A drone's carbon propeller is clamped under its motor by four M3 cap screws, whose heads would dent the laminate. A washer between heads and hub has to spread their force.
- Hub: 36 mm across, 5.5 mm thick, 10 mm bore, four 3.4 mm holes on a 22 mm circle.
- The motor's 9.98 mm pilot passes through the hub and stands 2.5 mm proud of it.
- Screws: M3 × 16, heads 5.5 mm across, into threads 9.5 mm deep behind the hub.
- Friction under the hub must pass 6.5 N m, the motor's peak.
- It turns at up to 5,200 rpm, so it must not upset the balance of the propeller, which weighs 97 g and is balanced to G6.3 at 5,500 rpm.
- Outdoors; 600 a year.

To pass 6.5 N m by friction at 11 mm radius, with a coefficient of 0.2, the screws must clamp with about 3 kN together, or 740 N each. A bare head would press on 15 mm² of carbon with 50 MPa. One ring under all four heads spreads the force over nearly 690 mm², about 4 MPa.

It is a flat disc of 6061-T6, laser cut, reamed, deburred and anodised. Its 32 mm diameter stays 2 mm inside the hub's edge. At 2.5 mm thick it ends flush with the pilot and leaves 8 mm of each screw in its thread.

The 10.1 mm bore clears the pilot by 0.06 mm all round, so the washer never fights the propeller's own centring. Its screw holes match the hub's 3.4 mm. The disc is symmetric, but a looser fit would upset the balance: with a 10.4 mm bore, 4.6 g could sit 0.2 mm off centre. That is 0.9 g mm, nearly as much as the 1.1 g mm that G6.3 allows the propeller itself. So the bore is reamed before anodising and measured after it; the pilot then holds the disc within 0.06 mm, or 0.3 g mm.

The part in CadQuery (millimetres):

```python
"""Propeller washer."""

import cadquery as cq

CLEAR = {2.5: 2.7, 3: 3.4, 4: 4.5, 5: 5.5, 6: 6.6}
PROP_HUB_D = 36
PROP_BORE = 10
PROP_PCD = 22
PROP_WASHER_T = 2.5

result = (
    cq.Workplane("XY")
    .circle(PROP_HUB_D / 2 - 2)
    .circle(PROP_BORE / 2 + 0.05)  # reamed, so that the pilot keeps the disc in balance
    .polarArray(PROP_PCD / 2, 45, 360, 4)
    .circle(CLEAR[3] / 2)
    .extrude(PROP_WASHER_T)
)
```
